- Carries one motor of a quadcopter, and is the piece that crashes break most often. Crews change it on site with hand keys.
- Datum: the aircraft's centre, u out along the arm, v across it.
- It lies between two flat plates. M3 screws cross it at (21.6, 0), (38.5, -10.3) and (58.7, 2.1) mm. The first also holds the electronics and may be slackened but not removed.
- The upper plate ends at u = 64.
- The motor stands on top at u = 222, on four M3 screws on a 19 mm circle. A 5.7 mm screw head at its centre ends 0.05 mm above the arm and must be reached from below. The spinning bell has a radius of 18.9 mm.
- The other diagonal needs the mirror image of the screw pattern.
- Load: 33 N upward at the motor.
- Dry weather, -10 to 35 °C. No conductive dust at the router; low price.
- 8,000 a year.

Quick replacement shapes the root. It is forked, with a slot 3.6 mm wide, and slides off the slackened inner screw once the other two are out. Being flat, the arm turns over to give the mirrored pattern, so crews carry one spare.

Carbon is ruled out by its dust, so the arm is routed from 7 mm phenolic laminate. The beam is 15 mm wide. Beside the outer bolt hole 11.8 mm is left, and 33 N × 163 mm gives 56 MPa, within a 100 MPa grade.

Stiffness is the price of this sheet: at E = 7.5 GPa the motor rises about 13 mm at full thrust. That has to be proved in flight.

The motor pad is 26 mm wide, with a 9 mm hole that frees the centre screw and lets a key through. Beyond it a blunt nose reaches 24.4 mm from the motor's axis, 5.5 mm past the bell, and strikes the ground before it when the arm comes down end first.

The model, in FreeCAD:

```python
"""Arm. Lies along +x. Turned over, it serves the other diagonal."""

import math
import FreeCAD as App
import Part
from FreeCAD import Vector

MOTOR_XY = 157  # the motors stand on a 314 square
MOTOR_U = MOTOR_XY * math.sqrt(2)  # u runs out along an arm, v across it
CORNERS = [(1, 1), (-1, 1), (-1, -1), (1, -1)]
ARM_T = 7
M3_CLEAR = 3.2
CORNER_R = 2
STACK_PITCH = 30.5  # standard flight stack pattern
OUTER_BOLT = (40, 43)
MID_POST = (34.5, 20)
ARM_W, ARM_SEAM = 15, 0.1
ARM_ROOT = [(0, 6), (6, 0), (34, 0), (40, 16)]  # x, y of the rear right arm's root
ARM_WAIST = [(6, 30.5), (0, 30.5)]
ARM_FLARE_U = (56, 52)  # where the root has narrowed to the beam: toward the body, toward the waist
ARM_PAD = [(-13.5, 7.5), (-10.2, 10.7), (-7, 11.1), (-5, 13), (2.6, 13), (4.2, 11.4), (10.2, 10), (12, 11.1), (19.2, 7.8), (20.4, 5.2), (24.4, 3.6)]
ARM_NOTCH_R, ARM_FACET_R = 1.7, 0.3  # the cutter rounds the notches
ARM_FORK_W = 3.6  # the root slides off the slackened stack screw
ARM_RELIEF_D = 9  # under the shaft screw
TIP_HOLE_U, TIP_HOLE_D = 21, 2
MOTOR_PCD = 19  # standard motor pattern, four M3


def four(x, y):
    return [(i * x, j * y) for i, j in CORNERS]


def along_arm(x, y):
    """u, v of a point on the rear right arm."""
    return (x + y) / math.sqrt(2), (y - x) / math.sqrt(2)


def rounded(corners):
    """A face from corners (x, y, radius)."""
    points = [Vector(x, y, 0) for x, y, radius in corners]
    bends = []
    for i, (x, y, radius) in enumerate(corners):
        p = points[i]
        back = (points[i - 1] - p).normalize()
        ahead = (points[(i + 1) % len(points)] - p).normalize()
        angle = back.getAngle(ahead) / 2
        reach = radius / math.tan(angle)
        middle = (back + ahead).normalize() * (radius / math.sin(angle) - radius)
        bends.append((p + back * reach, p + middle, p + ahead * reach, radius))
    edges = []
    for i, (start, middle, end, radius) in enumerate(bends):
        if radius:
            edges.append(Part.Arc(start, middle, end).toShape())
        edges.append(Part.LineSegment(end, bends[(i + 1) % len(bends)][0]).toShape())
    return Part.Face(Part.Wire(edges))


def flipped(points):
    return [(x, -y) for x, y in points]


def hole(u, v, diameter):
    return Part.makeCylinder(diameter / 2, ARM_T + 2, Vector(u, v, -1))


STACK_HOLES = four(STACK_PITCH / 2, STACK_PITCH / 2)
MOTOR_HOLES = four(*[MOTOR_PCD / 2 * math.cos(math.radians(45))] * 2)

root = [along_arm(x + ARM_SEAM / 2 * (x == 0), y + ARM_SEAM / 2 * (y == 0)) for x, y in ARM_ROOT + ARM_WAIST]
half = [(u, v, ARM_NOTCH_R if (u - a[0]) * (b[1] - v) > (v - a[1]) * (b[0] - u) else ARM_FACET_R)
        for a, (u, v), b in zip([(-MOTOR_U, ARM_W / 2), *ARM_PAD], ARM_PAD, [*ARM_PAD[1:], *flipped(ARM_PAD[-1:])])]
pad = [*[(MOTOR_U + u, -v, r) for u, v, r in half], *[(MOTOR_U + u, v, r) for u, v, r in reversed(half)]]
inward, outward = [*root[:4], (ARM_FLARE_U[0], -ARM_W / 2)], [(ARM_FLARE_U[1], ARM_W / 2), root[4]]
profile = rounded([*[(*p, CORNER_R) for p in inward], *pad, *[(*p, CORNER_R) for p in outward], (*root[5], 0)])
arm = profile.extrude(Vector(0, 0, ARM_T))

fork_u, fork_r = along_arm(*STACK_HOLES[0])[0], ARM_FORK_W / 2
fork_sides = Part.makePolygon([
    Vector(fork_u, fork_r, -1),
    Vector(0, fork_r, -1),
    Vector(0, -fork_r, -1),
    Vector(fork_u, -fork_r, -1),
])
fork_end = Part.Arc(
    Vector(fork_u, -fork_r, -1),
    Vector(fork_u + fork_r, 0, -1),
    Vector(fork_u, fork_r, -1),
).toShape()
fork = Part.Face(Part.Wire([*fork_sides.Edges, fork_end])).extrude(Vector(0, 0, ARM_T + 2))
arm = arm.cut(fork)

holes = [hole(*along_arm(*p), M3_CLEAR) for p in (MID_POST, OUTER_BOLT)]
holes.append(hole(MOTOR_U, 0, ARM_RELIEF_D))
holes += [hole(MOTOR_U + u, v, M3_CLEAR) for u, v in MOTOR_HOLES]
holes.append(hole(MOTOR_U + TIP_HOLE_U, 0, TIP_HOLE_D))
arm = arm.cut(holes)

result = arm
Part.show(result)
```
